- Meters 0.3 mL of oil per stroke, and shows from outside whether it is charged.
- Datum: the cylinder's floor.
- Cylinder: aluminium, 10 mm bore, straight for 8.3 mm, then a lead-in. A 1.2 mm oil hole enters through the floor, 4.5 mm off axis.
- Cap: inner floor at 24.0, outer face at 25.5, with a 3.7 mm hole between them. The cap's floor ends the stroke.
- Spring: 7.5 mm outside, 5.3 inside, 19.0 long at rest against the cap's floor.
- Seal: O-ring 7.1 × 1.6, nitrile.
- Oil pushes with up to 177 N at proof pressure; the spring returns the piston with 34 to 57 N.
- The indicator should be flush with the cap at rest.
- Runs in mineral oil, a cycle every few minutes. 100,000 a year.

0.3 mL over 78.5 mm² of bore is a 3.8 mm stroke. The stem's shoulder therefore stands at 24.0 - 3.8 = 20.2 mm. From there a 3.5 mm pin runs to 25.5 mm, flush with the cap.

Head, stem and pin are one piece of brass C360, turned in one chucking so that they share an axis; the nose follows in a second.

The head is 9.9 mm across and ends at 5 mm, where the spring sits. The stem is 5 mm, which guides the spring from inside. A nose 5 mm across and 0.5 mm high meets the floor, so the oil hole stays open at rest.

The O-ring's groove is 7.4 mm across and 2 mm wide. It stretches the ring 4% and squeezes it by 12 to 22% over the tolerances. The groove ends at 3.7 mm, or 7.5 mm at full stroke, still inside the straight bore. Its diameter needs gauging, as it sets the squeeze.

CAD program (CadQuery, mm):

```python
"""Piston. Origin on the nose that rests on the bore's floor; stop stem and indicator pin are one with it."""

import cadquery as cq

LENGTH = 58
BREAK = 0.3
BORE_FLOOR = 39.5
STROKE = 3.8
CAP_H = 7
CAP_WALL = 1.5
PISTON_D, PISTON_L, STOP_D, STOP_L = 9.9, 5, 5, 0.5
GROOVE_D = 7.4
GROOVE_AT = 1.7
GROOVE_W = 2
STEM_D, PIN_D = 5, 3.5
PIN_END = LENGTH + CAP_H - BORE_FLOOR
STEM_END = PIN_END - CAP_WALL - STROKE

piston = (
    cq.Workplane("XY")
    .circle(STOP_D / 2)
    .extrude(STOP_L)
    .faces(">Z")
    .workplane()
    .circle(PISTON_D / 2)
    .extrude(PISTON_L - STOP_L)
    .edges(cq.selectors.RadiusNthSelector(-1))
    .chamfer(BREAK)
    .faces(">Z")
    .workplane()
    .circle(STEM_D / 2)
    .extrude(STEM_END - PISTON_L)
    .faces(">Z")
    .workplane()
    .circle(PIN_D / 2)
    .extrude(PIN_END - STEM_END)
    .faces(">Z")
    .edges()
    .chamfer(BREAK)
)
groove = (
    cq.Workplane("XY")
    .workplane(offset=GROOVE_AT)
    .circle(PISTON_D / 2)
    .circle(GROOVE_D / 2)
    .extrude(GROOVE_W)
)

result = piston.cut(groove)
```
